Design the support for the connector at which a robot's wrist harness unplugs. Measure from the elbow axis: x forward, y left, z up, in mm.

- It fixes to a flat plate whose outer face is at y 143, over M8 threads at (x 185, z 160) and (x 245, z 160).
- The connector socket has its mounting face at z 258, centred on x 215, y 190, and faces down. Its feet have M5 threads on 132 × 45.
- Socket and plug together hang 116 mm deep and weigh 1.3 kg, plus the pull of the harness.
- The plug must come off downward with nothing else removed.
- Two M5 button heads stand on the same plate at x 285 and 315, z 262, and must stay reachable.
- One per robot, 800 a year.

The connector faces down and its fixings lie on an upright plate, so the bracket is one right-angle fold. It is 3 mm DC01, 150 mm wide to take the 132 mm foot pitch.

The upright leg runs from z 146, below the M8 screws, to the fold. The top leg reaches out to y 222, past the outer feet at y 212.5. The socket hangs under it on four M5 screws from above, so the space below is open for the plug.

A button head at x 285 would lie under the upright leg. I cut that leg away from x 273, fold included, which leaves about 7 mm beside the head. The blank is laser-cut, so the notch needs no extra operation. It is deburred and powder-coated.

The button head at x 285 is turned with a ball-ended key, because a straight one can't reach it. The head's axis is at z 262, and beyond y 156 the top leg still runs below it with its upper face at z 261. A 3 mm hex key fouls the leg by 0.7 mm, and also the head of the foot screw at x 281, which stands up to z 263.8. A ball-ended key does reach the button head, tilted up 15°; such keys turn at up to about 25°. From the head its axis rises 2.8 mm by y 156 and 4.6 mm by y 162.7, where the foot screw's head begins. Its underside is then at z 263.0 and 264.8, which clears the leg by 2 mm and the foot screw by 1 mm, so the socket's face stays at z 258. A ball end bears less torque than a straight key. If the button head sticks, the plug and then the bracket's two M8 screws must come out first.

The model, in build123d:

```python
"""Coupler bracket."""

import math
from build123d import *

J4_Z = 160
CLEAR = {3: 3.4, 4: 4.5, 5: 5.5, 6: 6.6, 8: 9, 10: 11, 12: 13.5, 16: 17.5, 20: 22}
SHEET, BEND_R = 3, 3
SERVICE_Y = 140
WAY = {"+x": Vector(1, 0, 0), "-x": Vector(-1, 0, 0), "+y": Vector(0, 1, 0), "-y": Vector(0, -1, 0), "+z": Vector(0, 0, 1), "-z": Vector(0, 0, -1)}
CUT = Mode.SUBTRACT


def point(axis, across, along):
    """A point from its place along an axis and its other two coordinates."""
    other = list(across)
    other.insert("xyz".index(axis), along)
    return Vector(*other)


def corners(width, height, centre=(0, 0)):
    return [(centre[0] + u * width / 2, centre[1] + v * height / 2) for u in (-1, 1) for v in (-1, 1)]


def facing(origin, way, toward=None, turn=0):
    """The place whose z points that way and whose x points toward another."""
    toward = toward or ("+y" if way[1] == "x" else "+x")
    return Location(Plane(origin, x_dir=WAY[toward], z_dir=WAY[way])) * Rot(0, 0, turn)


def rect(u0, u1, v0, v1, r=0):
    return [(u0, v0, r), (u1, v0, r), (u1, v1, r), (u0, v1, r)]


def path(points, closed=True):
    """Lines through (u, v) or (u, v, corner radius)."""
    spots, runs = [Vector(p[0], p[1]) for p in points], []
    for k, p in enumerate(points):
        here, r = spots[k], p[2] if len(p) > 2 else 0
        if not r:
            runs.append([here])
            continue
        a, b = (spots[k - 1] - here).normalized(), (spots[(k + 1) % len(spots)] - here).normalized()
        half = math.acos(a.dot(b)) / 2
        runs.append([here + a * (r / math.tan(half)), here + (a + b).normalized() * (r / math.sin(half) - r), here + b * (r / math.tan(half))])
    edges = []
    for k, run in enumerate(runs):
        if len(run) == 3:
            edges.append(Edge.make_three_point_arc(*run))
        ahead = runs[(k + 1) % len(runs)][0]
        if (closed or k + 1 < len(runs)) and (ahead - run[-1]).length > 1e-6:
            edges.append(Edge.make_line(run[-1], ahead))
    return Wire(edges)


def strip(line, thickness=SHEET, radius=BEND_R):
    """The section of a strip that is bent along this middle line."""
    spots = [Vector(p) for p in line]
    ways = [(b - a).normalized() for a, b in zip(spots, spots[1:])]
    sides = {1: [], -1: []}
    for here, a, b in zip(spots, ways[:1] + ways, ways + ways[-1:]):
        out, turn = Vector(-(a + b).Y, (a + b).X) * (thickness / 2 / (1 + a.dot(b))), a.cross(b).Z
        for side, edge in sides.items():
            p = here + out * side
            edge.append((p.X, p.Y, 0 if abs(turn) < 1e-9 else radius + thickness * (turn * side < 0)))
    return sides[-1] + sides[1][::-1]


def slab(axis, outline, a, b, mode=Mode.ADD, edge=0, draft=0):
    """Extrudes an outline along an axis from a to b; edge rounds the rim at b, and draft narrows it."""
    plane = {"x": Plane.YZ.offset(a), "y": Plane.XZ.offset(-a), "z": Plane.XY.offset(a)}[axis]
    sketch, way = plane * Face(outline if isinstance(outline, Wire) else path(outline)), point(axis, (0, 0), b - a)
    solid = extrude(sketch, abs(b - a), dir=way.normalized(), mode=Mode.PRIVATE).solid()
    if draft:
        solid = solid.draft(solid.faces().sort_by(Axis((0, 0, 0), way))[1:-1], Plane(plane.origin, z_dir=way), draft)
    add(solid.fillet(edge, solid.faces().sort_by(Axis((0, 0, 0), way))[-1].edges()) if edge else solid, mode=mode)


def turned(axis, profile, centre=(0, 0), mode=Mode.ADD):
    """Revolves a profile of (radius, place along the axis) or (radius, place, corner radius)."""
    origin, along, out = point(axis, centre, 0), WAY["+" + axis], WAY["-y" if axis == "x" else "-x"]
    revolve(Plane(origin, x_dir=out, z_dir=out.cross(along)) * Face(path(profile)), Axis(origin, along), mode=mode)


def drum(axis, r, a, b, centre=(0, 0), mode=Mode.ADD, bore=0, edge=0):
    turned(axis, [(bore, a), (r, a), (r, b, edge), (bore, b)], centre, mode)


def spot(place, *offset):
    return (place * Pos(*offset)).position


SERVICE_SCREWS = [(185, J4_Z), (245, J4_Z)]
HALF = SHEET / 2


def pierce(axis, d, places, a, b):
    for centre in places:
        drum(axis, d / 2, a, b, centre, CUT)


COUPLER = facing((215, 190, 258), "-z")
COUPLER_FEET = corners(132, 45)
COUPLER_BENDS = ("x", [(SERVICE_Y + SHEET + HALF, 146), (SERVICE_Y + SHEET + HALF, COUPLER.position.Z + HALF), (222, COUPLER.position.Z + HALF)])

x, _, z = COUPLER.position
with BuildPart() as piece:
    slab("x", strip(COUPLER_BENDS[1]), x - 75, x + 75)
    slab("y", rect(x + 58, x + 90, 130, z + 20), SERVICE_Y, SERVICE_Y + 16, CUT)  # room for the button head at x 285 and its ball-ended key
    pierce("y", CLEAR[8], SERVICE_SCREWS, SERVICE_Y, SERVICE_Y + 10)
    pierce("z", CLEAR[5], [tuple(spot(COUPLER, *p))[:2] for p in COUPLER_FEET], z, z + SHEET)

result = piece.part
```
